Balls drop between the two side plates of a launcher's yoke on to a pair of tilting rails. Something must close the space behind the rails so that no ball escapes there. Datum: the tilt axis, x forward, z up.
- Side plates: inner faces 108 mm apart. Each has M4 clearance holes at (−211.2, 18.5) and (−187, 100.1), with screws coming from outside.
- The rails' tails swing about the datum at up to 191.4 mm radius, from 38° above the rearward direction to 7° below it.
- Balls: 65.4 to 68.6 mm, 58 g, arriving at walking pace.
- No edge or screw may stand in the balls' way.
- Clay dust, no rain. Make 300 a year.

The rails' tails move on an arc, so the ideal wall is an arc just outside it. Two flats come close enough and need one bend instead of a rolled curve. Both lie tangent to a 200 mm radius about the tilt axis, with 25° between them. That leaves 8.6 to 13.4 mm to the tails, far too little for a ball to slip through.

The flats are 88 and 74 mm long, so the wall follows the tails through their swing. Balls barely load it, and 2 mm DC01, laser cut, bent and powder coated, matches the bending of ordinary brackets.

Four tabs, 36 mm wide, fold backward from the sides and fill the 108 mm between the plates. They tie the plates together there. Each tab has a clinched M4 nut for the screw from outside, so tabs, nuts and screw ends all lie behind the wall and the balls meet only smooth sheet.

CAD program (CadQuery, mm):

```python
"""Back wall. The origin is the middle of the lower flat's front face, at (-199.2, 17.4) from the tilt axis. Seen facing forward, x runs to the right, y up the flat and z backward, rising by 5 degrees."""

import cadquery as cq

CLINCH_HOLE = {3: 4.2, 4: 5.4, 5: 6.4}
SHEET = 2
CHEEK_Y = 54
BACK_ANGLES = (175, 150)
BACK_LENGTHS = (88, 74)
BACK_TAB = 16
BACK_TAB_HOLE = 8
TAB_WIDTH = 36
TAB_CORNER = 3

width = 2 * (CHEEK_Y - 2 * SHEET)


def facet(length):
    """A flat centred on the origin, with a tab bent up at each side."""
    x = width / 2
    inner, outer = SHEET, 2 * SHEET  # bend radii
    top = outer + BACK_TAB
    tabs = (
        cq.Workplane("XZ")
        .moveTo(x + outer, top)
        .lineTo(x + outer, outer)
        .tangentArcPoint((x, 0), relative=False)
        .lineTo(-x, 0)
        .tangentArcPoint((-x - outer, outer), relative=False)
        .lineTo(-x - outer, top)
        .lineTo(-x - inner, top)
        .lineTo(-x - inner, outer)
        .tangentArcPoint((-x, SHEET), relative=False)
        .lineTo(x, SHEET)
        .tangentArcPoint((x + inner, outer), relative=False)
        .lineTo(x + inner, top)
        .close()
        .extrude(TAB_WIDTH / 2, both=True)
        .edges("|X and >Z")
        .fillet(TAB_CORNER)
    )
    holes = (
        cq.Workplane("YZ")
        .center(0, outer + BACK_TAB_HOLE)
        .circle(CLINCH_HOLE[4] / 2)
        .extrude(width, both=True)
    )
    return (
        cq.Workplane("XY")
        .box(width, length, SHEET, centered=(True, True, False))
        .union(tabs)
        .cut(holes)
    )


# The upper flat leans forward about an axis in front of the sheet
fold_y = BACK_LENGTHS[0] / 2
fold_angle = BACK_ANGLES[0] - BACK_ANGLES[1]
fold = (
    cq.Workplane("XZ", origin=(0, fold_y, -SHEET))
    .moveTo(0, 1.5 * SHEET)
    .rect(width, SHEET)
    .revolve(fold_angle, (0, 0, 0), (-1, 0, 0))
)
upper = (
    facet(BACK_LENGTHS[1])
    .translate((0, fold_y + BACK_LENGTHS[1] / 2, 0))
    .rotate((0, fold_y, -SHEET), (1, fold_y, -SHEET), -fold_angle)
)

result = facet(BACK_LENGTHS[0]).union(fold).union(upper)
```
